Should control fail, a solid piece on the swinging limb of an exoskeleton joint must end its travel. It sits on the limb's plate and runs in a groove of the facing disc, 11 mm wide on a 114 mm circle, whose floor is 7 mm from the plate. At the hip the groove is 219 degrees long, and metal must meet after 161 degrees of travel, 33 back and 128 forward from a thigh that hangs straight down. The piece itself lies equally about the limb's centre line. A hard rubber buffer at each end, 8 mm wide, 5 thick and 12 degrees long, lies on the plate and has to touch 3 degrees earlier. Behind the plate are M4 threads 15 degrees either side of the centre line and a 5 mm dowel on it. The drive can push with 91 N m, which is 1.6 kN at this radius. The same piece serves hips and knees, 400 a year.

The groove less the travel leaves 58 degrees, so the dog is an arc of that length. It is 10 mm wide and 6.5 high, half a millimetre clear of the groove's sides and floor.

The buffers need room within the same arc. The full height therefore spans only the middle 40 degrees, and a tongue 1.5 mm thick runs on over each buffer to 29 degrees. The rubber stands out 3 degrees beyond the tongue, is squeezed first, and then the tongue's end lands.

That end has a flat of about 5.8 × 1.5 mm, so 1.6 kN presses with 184 MPa. 6061 would bear that, but a blow brings more, so the dog is 7075, milled from plate and tumbled.

A reamed hole for the dowel takes the push, at 81 MPa in shear. Two M4 screws hold the dog down, and their countersunk heads, 9 mm across, just fit the width.

The model, in CadQuery:

```python
"""Stop dog. The hard stop. A buffer lies behind the tongue at each end, and gives three degrees before the tongue lands.
The origin is on the joint's axis, and the limb's centre line runs along -Y to its tail. The plate's face is at Z = 10.5, and the dog reaches from it towards -Z."""

from math import cos, radians, sin
import cadquery as cq

PLATE_Z = 10.5
RING_PCD = 114
STOP_CORNER = 2.1
DOG_W = 10
DOG_Z = 4
DOG_HALF = 29
DOG_SCREW = 15
BUFFER_T = 5
BUFFER_ARC = (20, 32)
CLEARANCE = {2.5: 2.9, 3: 3.4, 4: 4.5, 5: 5.5, 6: 6.6, 8: 9}  # ISO 273, medium
SUNK_HEAD = 2.24  # ISO 10642, in diameters
DOWEL_D = 5


def polar(r, angle):
    return r * cos(radians(angle)), r * sin(radians(angle))


def arc_band(width, start, end, z0, z1):
    """A length of the ring of screws round the joint, between two angles from the limb's tail."""
    inner, outer = (RING_PCD - width) / 2, (RING_PCD + width) / 2
    start, end = start - 90, end - 90
    middle = (start + end) / 2
    return (
        cq.Workplane("XY", origin=(0, 0, z0))
        .moveTo(*polar(inner, start))
        .lineTo(*polar(outer, start))
        .threePointArc(polar(outer, middle), polar(outer, end))
        .lineTo(*polar(inner, end))
        .threePointArc(polar(inner, middle), polar(inner, start))
        .close()
        .extrude(z1 - z0)
    )


dog = arc_band(DOG_W, -DOG_HALF, DOG_HALF, DOG_Z, PLATE_Z - BUFFER_T).edges("|Z").fillet(STOP_CORNER)
dog = dog.union(arc_band(DOG_W, -BUFFER_ARC[0], BUFFER_ARC[0], PLATE_Z - BUFFER_T, PLATE_Z))

# Seen from below, the limb's tail lies along the workplane's +Y
result = (
    dog.faces("<Z")
    .workplane(origin=(0, 0, 0))
    .pushPoints([polar(RING_PCD / 2, 90 + angle) for angle in (-DOG_SCREW, DOG_SCREW)])
    .cskHole(CLEARANCE[4], SUNK_HEAD * 4, 90)
    .pushPoints([(0, RING_PCD / 2)])
    .hole(DOWEL_D + 0.02)
)
```
